This piece closes the robot's nose from below and carries the bottom edge of the front shell. It must let cooling air in and water out. Ten a year.

From the robot's centre on the ground (x across, y negative forward, z up):
- **Front shell:** 2.5 mm wall, lower edge at z = 110. Its outer face turns at (±150, -173) and (±98, -225). Two M3 threads face down at (±114, -184), z = 110. Two hooks at z = 268 hold it back to the corner posts, so it can't tip forward.
- **Chassis floor:** underside at z = 90, front edge at y = -172. It takes 2.9 mm tapping screws from below at x = ±45 and ±105, y = -166.
- **Corner posts:** front faces at y = -160.
- **Sensor pod:** hangs against z = 84 on two 2.9 mm tapping screws at (±25, -178). Its lead's plug needs a 9 mm hole at (0, -186).

It carries the shell, even when someone leans on its top with 200 N, and takes knocks. Keep it above z = 70 for kerbs.

The piece has to be an edge trim, a tray and a bracket at once, so I print it as one shallow PETG tub, upright on its bottom.

One section runs round the nose, mitred at the corners. Its groove is 3 mm wide for the 2.5 mm wall, and its outer lip rises to z = 128, so it covers the shell's lowest 18 mm and takes the knocks there. The lower edge slopes back at 45 degrees over 17 mm, which prints without support.

The bottom is 2.5 mm thick and laps under the chassis floor, where pads take the four screws, about 50 N each if someone leans on the shell, as its hooks keep it from tipping and prying at them. Two 11 mm bosses rise to the shell's threads, with the screw heads sunk from below.

Fourteen slots, 3 × 16 mm, let air in and water out. A collar round the lead's hole stands 5.5 mm above the bottom, so water leaves by the slots before it reaches the pod. Each end stops 0.4 mm short of its post.

The model, in CadQuery:

```python
"""Lower front rim."""

import math
import cadquery as cq

gap, end_gap = 0.2, 0.4  # play between printed pieces, and at the ends of the long ones
axle_y = 135
shell_x = 150
wall = 2.5
side_y = 173  # where the straight sides end
end_y = 225
end_flat = 98  # half the width of the end's flat face
shell_z0 = 110
groove_play = 0.3
groove_in = -wall - groove_play
lip_in = groove_in - 2.7
lug_along = 0.45
lug_in = 18
lug_seat = 6
lower_z0, lower_crease, lower_z1, lower_out = 84, 101, 128, 3
lower_in = lower_out - (lower_crease - lower_z0)
ledge_in, tub_t = -28, 2.5
relief_x, relief_w, relief_h, relief_y = 20, 90, 2, -201  # shallow relief in the front rim's lower edge
inlet_y, inlet_size, inlet_pitch = -185, (16, 3), 7  # the tubs' slots let air in and water out, away from the boards
post_w = 50
post_y1 = axle_y + post_w / 2
floor_z = 90
floor_y = 172
rib_t = 2
rim_screw_z = lower_z0 + 2.5
face_y = -end_y
pod_y = -178
pod_screw_x = 25
clearance_d = {2.9: 3.4, 3: 3.4}
pilot_d = {2.9: 2.3}
SIDES = (1, -1)

END_RIM_HOLES = [(x, -(floor_y - 6)) for x in (-105, -45, 45, 105)]
POD_HOLES = [(s * pod_screw_x, pod_y) for s in SIDES]


def corner_of(out=0):
    """The two corners of one facet on the +x side, on an outline that stands out from the shell's face."""
    turn = math.atan2(shell_x - end_flat, end_y - side_y)
    return [(shell_x + out, -(side_y + out * math.tan(turn / 2))),
            (end_flat + out * math.tan((math.pi / 2 - turn) / 2), -(end_y + out))]


def end_line(out=0):
    """One end of the octagon, from the left posts round to the right."""
    left = [(shell_x + out, -axle_y), *corner_of(out)]
    return left + [(-x, y) for x, y in reversed(left)]


def block(x0, x1, y0, y1, z0, z1):
    return (cq.Workplane("XY")
            .box(abs(x1 - x0), abs(y1 - y0), abs(z1 - z0))
            .translate(((x0 + x1) / 2, (y0 + y1) / 2, (z0 + z1) / 2)))


def cylinders(points, d, z0, z1):
    """Upright round bosses or holes."""
    return cq.Workplane("XY", origin=(0, 0, z0)).pushPoints(points).circle(d / 2).extrude(z1 - z0)


def moulding(points, line):
    """Sweeps a section along the shell's outline, mitred at each corner."""
    path = cq.Workplane("XY").polyline(line)
    plane = cq.Plane(origin=(*line[0], 0), xDir=(1, 0, 0), normal=(0, -1, 0))
    return cq.Workplane(plane).polyline(points).close().sweep(path, transition="right")


# The lower rim, with a groove for the wall
lower_section = [
    (gap, lower_z1), (lower_out - 0.8, lower_z1), (lower_out, lower_z1 - 0.8), (lower_out, lower_crease),
    (lower_in, lower_z0), (ledge_in, lower_z0), (ledge_in, floor_z), (-12, floor_z), (lower_out - 3, lower_crease + 1),
    (lip_in, shell_z0 - 2), (lip_in, shell_z0 + 5), (groove_in - 0.8, shell_z0 + 5), (groove_in, shell_z0 + 4),
    (groove_in, shell_z0), (gap, shell_z0),
]

rim = moulding(lower_section, end_line())
rim = rim.union(
    cq.Workplane("XY", origin=(0, 0, lower_z0)).polyline(end_line(ledge_in + 2)).close().extrude(tub_t)
)

# the ledge ends with the floor
ledge = (
    cq.Workplane("XY", origin=(0, 0, floor_z))
    .polyline(end_line(lower_in - 1.5)).close()
    .extrude(lower_z0 + tub_t - floor_z)
    .cut(block(-shell_x, shell_x, -floor_y, floor_y, lower_z0, floor_z + 1))
)
rim = rim.cut(ledge)

rim = rim.union(block(-shell_x - ledge_in - 2, shell_x + ledge_in + 2, -floor_y, -(floor_y - rib_t), lower_z0, floor_z))
rim = rim.union(
    cq.Workplane("XY", origin=(0, 0, lower_z0))
    .pushPoints(END_RIM_HOLES)
    .rect(12, floor_y - post_y1)
    .extrude(floor_z - lower_z0)
)
rim = rim.cut(block(-shell_x - 10, shell_x + 10, -(post_y1 + end_gap), 0, lower_z0 - 1, lower_z1 + 1))

# Lugs behind the corner facets
(x0, y0), (x1, y1) = corner_of()
for s in SIDES:
    facet = cq.Plane(
        origin=(s * (x0 + lug_along * (x1 - x0)), y0 + lug_along * (y1 - y0), shell_z0),
        xDir=(s * (y0 - y1), x1 - x0, 0),  # out of the shell
        normal=(0, 0, 1),
    )
    lug = cq.Workplane(facet).center(-lug_in, 0)
    rim = (
        rim.union(lug.circle(11 / 2).extrude(-(shell_z0 - lower_z0 - 2)))
        .cut(lug.rect(2 * (lug_in - wall), 11).extrude(8))
        .cut(lug.circle((clearance_d[3] + end_gap) / 2).extrude(-lug_seat))
        .cut(lug.circle(7 / 2).extrude(-(shell_z0 - lower_z0)).translate((0, 0, -lug_seat)))
    )

rim = rim.cut(cylinders(END_RIM_HOLES, clearance_d[2.9] + end_gap, rim_screw_z, floor_z))
rim = rim.cut(cylinders(END_RIM_HOLES, 6.4, lower_z0, rim_screw_z))

rim = rim.cut(
    cq.Workplane("XY", origin=(0, 0, lower_z0))
    .pushPoints([(s * 58 + i * inlet_pitch, inlet_y) for s in SIDES for i in range(-3, 4)])
    .slot2D(*inlet_size, 90)
    .extrude(tub_t)
)

lead_hole = [(0, pod_y - 8)]  # the inertial sensor's lead; its collar keeps water out of the pod
rim = rim.union(cylinders(POD_HOLES, 8, lower_z0, lower_z0 + 11))
rim = rim.union(cylinders(lead_hole, 13, lower_z0, floor_z + 2))
rim = rim.cut(cylinders(POD_HOLES, pilot_d[2.9], lower_z0, lower_z0 + 11))
rim = rim.cut(cylinders(lead_hole, 9, lower_z0, floor_z + 2))

rim = rim.union(
    block(relief_x - relief_w / 2 - tub_t, relief_x + relief_w / 2 + tub_t,
          relief_y + tub_t, face_y - lower_in, lower_z0, lower_z0 + relief_h + tub_t)
)
for x0, x1 in ((relief_x - relief_w / 2, relief_x + 1), (relief_x + 3, relief_x + relief_w / 2)):
    notch = [(x0, lower_z0), (x1, lower_z0), (x1 - 2 * relief_h, lower_z0 + relief_h), (x0 + 2 * relief_h, lower_z0 + relief_h)]
    rim = rim.cut(
        cq.Workplane("XZ", origin=(0, relief_y, 0)).polyline(notch).close().extrude(relief_y - face_y)
    )

result = rim
```
